- Closes the channel of a robot's swing stop and keeps the slider in it. x and y are measured from the swing axis; heights from the machined boss that the cover lies on.
- Channel: centred on x = 209, y = 0; 35.4 wide in x, 148 long in y, 15 deep.
- Slider: 35 by 48, 14.7 high, with a round nose of 22 that rises through the cover. It travels 30 mm either way in y, then squeezes a rubber pad by up to 10 more.
- Boss: M8 threads at (211, ±92) and (234, ±30).
- A dog on the turret passes 8 mm above the boss, out to 222 from the axis, and strikes the nose 14 mm up. A run-on at teaching speed pushes with about 2 kN; the pad answers 8 mm below the boss.
- An index plate of 11 by 24 is glued on at (224, -60), its length pointing to the axis.
- Dusty indoor booth; 400 a year.

The blow lands 22 mm above the pad's answer, so the slider tries to tip. Its rear end lifts with 2,000 × 22 / 48 = 920 N, and the cover has to hold it down.

I laser-cut it from S235 plate, 5 thick, which leaves 3 mm under the dog. The slot is 24 wide, so it overlaps the slider by 5.5 on each side. It is 104 long: the nose could go 41 mm either way, so the pad takes the whole blow and the slot's end none.

The weakest place is the strip of 11 by 5 on the slot's inner side. With half the lift at mid-length and its ends running into full plate, it sees 460 × 104 / 8 / 46 = 130 MPa, under the steel's 235.

Four 9 mm holes take M8 screws, whose heads lie outside the dog's path. The plate is 59 by 208 with corners of 10, which leaves flat room for the index plate. It is tumbled and painted.

The part in FreeCAD (millimetres):

```python
"""Stop cover."""

import FreeCAD as App
import Part
from FreeCAD import Vector

CLEAR = {3: 3.4, 4: 4.5, 5: 5.5, 6: 6.6, 8: 9, 10: 11, 12: 13.5, 16: 18}


def slot(a, b, width):
    """A face on XY, rounded about a and b, with b straight above a in y."""
    r = width / 2
    left, right, end = Vector(-r, 0, 0), Vector(r, 0, 0), Vector(0, r, 0)
    return Part.Face(Part.Wire([
        Part.LineSegment(a + right, b + right).toShape(),
        Part.Arc(b + right, b + end, b + left).toShape(),
        Part.LineSegment(b + left, a + left).toShape(),
        Part.Arc(a + left, a - end, a + right).toShape(),
    ]))


SLIDER_X = 209
SLIDER_NOSE = (22, 35)
SLIDER_TRAVEL = 30
STOP_PAD_L = 20
STOP_SCREWS = [(211, -92), (234, -30), (234, 30), (211, 92)]


def pierce(shape, points, d, t):
    return shape.cut([Part.makeCylinder(d / 2, t + 2, Vector(x, y, -1)) for x, y in points])


PLATE_T = 5

cover = Part.makeBox(245 - 186, 2 * 104, PLATE_T, Vector(186, -104, 0))
cover = cover.makeFillet(10, [e for e in cover.Edges if e.BoundBox.ZLength > PLATE_T / 2])

reach = SLIDER_TRAVEL + STOP_PAD_L / 2
opening = slot(Vector(SLIDER_X, -reach, -1), Vector(SLIDER_X, reach, -1), SLIDER_NOSE[0] + 2)
cover = cover.cut(opening.extrude(Vector(0, 0, PLATE_T + 2)))
cover = pierce(cover, STOP_SCREWS, CLEAR[8], PLATE_T)

result = cover
Part.show(result)
```
